- Supports the waterproof sheet on one slope of a log store's roof and carries snow to the frame. Three lie side by side on each slope.
- Datum: the apex. s runs down the slope at 37°, d is depth square to it.
- Supports at d 36: a ridge bar from s 27 to 71 and a wall plate from s 509 to 597. They have 2.8 mm pilots at s 58 and 563, on the centreline of each board.
- The sheet lies on top, with its underside at d 21.
- Rafters leave 468 mm of width for the three.
- The roof covering ends at about s 697.
- Snow: 104 N a board.
- Damp may swell the timber by 1 to 3% across the grain.
- 2,400 a year.

Between the supports at 36 mm and the sheet at 21 mm there is room for a 15 mm board. In pine 150 mm wide that is ample: 104 N over the 505 mm between screws gives 104 × 505 / 8 / 5,625 = 1.2 MPa.

Three boards of 150 mm in 468 mm leave 6 mm between them, so each can swell by 4% before it touches the next and buckles the sheet.

The board is 640 mm long and starts at s 28. Its square upper end then just clears the board on the other slope, as its lower corner would touch the ridge line at s 27. The grain runs down the slope, from support to support.

Two 4.5 mm holes are countersunk so that no screw head presses into the sheet. They lie 30 mm from the upper end and 105 mm from the lower. The board is sawn to a stop, jig-drilled and stained.

The model, in FreeCAD:

```python
"""Roof board. The origin is its centre, at s 348 and d 28.5; x runs down the slope and z square to it, up toward the sheet."""

import FreeCAD as App
import Part
from FreeCAD import Vector

EASE = 2  # radius on the long edges of planed stock
SARK_L = 640
SARK_W = 150
SARK_T = 15
SARK_S = 28
SARK_MID = SARK_S + SARK_L / 2
CLAD_SCREW = (4, 50)
ON_RIDGE_S = 58
ON_PLATE_S = 563

SARK_HOLES = [(s - SARK_MID, 0) for s in (ON_RIDGE_S, ON_PLATE_S)]

board = Part.makeBox(SARK_L, SARK_W, SARK_T, Vector(-SARK_L / 2, -SARK_W / 2, -SARK_T / 2))
long_edges = [e for e in board.Edges if e.BoundBox.XLength > SARK_L / 2]
result = board.makeFillet(EASE, long_edges)

down = Vector(0, 0, -1)
for x, y in SARK_HOLES:
    top = Vector(x, y, SARK_T / 2)
    shank = Part.makeCylinder((CLAD_SCREW[0] + 0.5) / 2, SARK_T, top, down)
    # 90 degree countersink, as deep as its radius
    head = Part.makeCone(CLAD_SCREW[0], 0, CLAD_SCREW[0], top, down)
    result = result.cut(shank).cut(head)

Part.show(result)
```
